A drone's battery has 24 pouch cells in two columns of twelve layers, 86 mm wide and 90 mm high. Their tabs point forward. This part holds the tabs in place for welding and keeps the stack from sliding forward.

Datum: centre of the pouches' front faces, z forward.

- 48 tabs, 8 x 0.3 mm, at x = ±11.1 and ±32.1, one row per 7.5 mm layer. Each needs 6 mm of free depth for its loop, which then gives 7 mm up or down.
- Copper links, 16 mm wide and 0.5 mm thick, lie in front, centred on the tab columns. Welded tabs stand 0.5 mm proud of them.
- An insulating cover lies at z = 8.8. Four posts in front of it take the stack's push at x = ±21.6 and near both edges: 58 N at 3 g.
- A circuit board sits at z = 11.5 on two 2.9 mm tapping screws at y = ±14. They reach back to z = 5.
- The stack may swell by 8% in height.
- 120 a year.

So many slots, ribs and blind bosses in one thin part would need an elaborate mould. At 120 a year it is sintered in PA12, which also insulates.

The plate is 1.5 mm thick and stands 6 mm off the pouches, which leaves the loops their room. Its slots are 8.4 x 0.8 mm, loose enough to thread 48 tabs.

The push must not go through the tabs. Four feet stand on the pouches between and beside the tab columns, 11 mm wide inside and 6.4 mm at the edges: 58 N over 3,130 mm² is 0.02 MPa. Ribs carry it straight on to z = 8.8, where they also hold the cover 0.3 mm clear of the welded tabs.

Swelling adds 7.2 mm at the top. Fixed to the case, the part would use up nearly all of the top loops' 7 mm. Taped to the middle layer it rises with the stack, and no tab moves more than 3.6 mm.

Two 5.8 mm bosses with 2.3 mm pilot holes carry the board.

CAD program (CadQuery, mm):

```python
"""Tab carrier. Its feet stand on the pouches' faces, which are z = 0; y is up."""

import cadquery as cq

PANEL_T = 0.8
CELL = (43, 125, 7.5)
CELL_LAYERS = 12
STACK_H, CELL_X = CELL_LAYERS * CELL[2], CELL[0] / 2 + 0.1
TAB_PITCH = 21
TAB_SLOT = (8.4, 0.8)
TAB_FREE = 6
LINK_SLOT = (TAB_SLOT[0], 0.5)
CARRIER_T = 1.5
CARRIER_FOOT_T = 1.5
CARRIER_RIB_H = 1.3
CARRIER_RIBS = [(CELL_X, 11, CELL_X, 4), (CELL[0] - 3.2, 6.4, CELL[0] - 1.2, 2.4)]  # middle and width of a foot, and of its rib
LINK_Z = TAB_FREE + CARRIER_T  # these from the pouches' faces
COVER_Z = LINK_Z + CARRIER_RIB_H
BALANCER, BALANCER_SCREWS, BALANCER_BOSS, BALANCER_Z, BALANCER_SCREW_L = (36, 46, 3), [(0, -14), (0, 14)], (5.8, 2.3), COVER_Z + PANEL_T + 1.9, 9.5
SIDES = (-1, 1)  # starboard, port
TABS = [(side * CELL_X + way * TAB_PITCH / 2, (layer + 0.5) * CELL[2] - STACK_H / 2) for layer in range(CELL_LAYERS) for side in SIDES for way in SIDES]


def slotted(width, height, thickness, slots, slot=LINK_SLOT):
    """A plate with a slot for each of these tabs."""
    return (
        cq.Workplane("XY")
        .rect(width, height)
        .pushPoints(slots)
        .rect(*slot)
        .extrude(thickness)
        .edges("|Z and (<X or >X)")
        .fillet(1)
    )


boss, pilot = BALANCER_BOSS
plate, tip = slotted(2 * CELL[0], STACK_H, CARRIER_T, TABS, TAB_SLOT), BALANCER_Z + BALANCER[2] - BALANCER_SCREW_L
carrier = plate.translate((0, 0, TAB_FREE))
for foot_x, foot, rib_x, rib in CARRIER_RIBS:
    feet = cq.Workplane("XY").rarray(2 * foot_x, 1, 2, 1).rect(foot, STACK_H).extrude(CARRIER_FOOT_T)
    ribs = cq.Workplane("XY").rarray(2 * rib_x, 1, 2, 1).rect(rib, STACK_H).extrude(COVER_Z)
    carrier = carrier.union(feet).union(ribs)

screws = cq.Workplane("XY", origin=(0, 0, BALANCER_Z)).pushPoints(BALANCER_SCREWS)
carrier = carrier.union(screws.circle(boss / 2).extrude(tip - 2.2 - BALANCER_Z))
screws = cq.Workplane("XY", origin=(0, 0, BALANCER_Z)).pushPoints(BALANCER_SCREWS)
carrier = carrier.cut(screws.circle(pilot / 2).extrude(tip - 1 - BALANCER_Z))

result = carrier
```
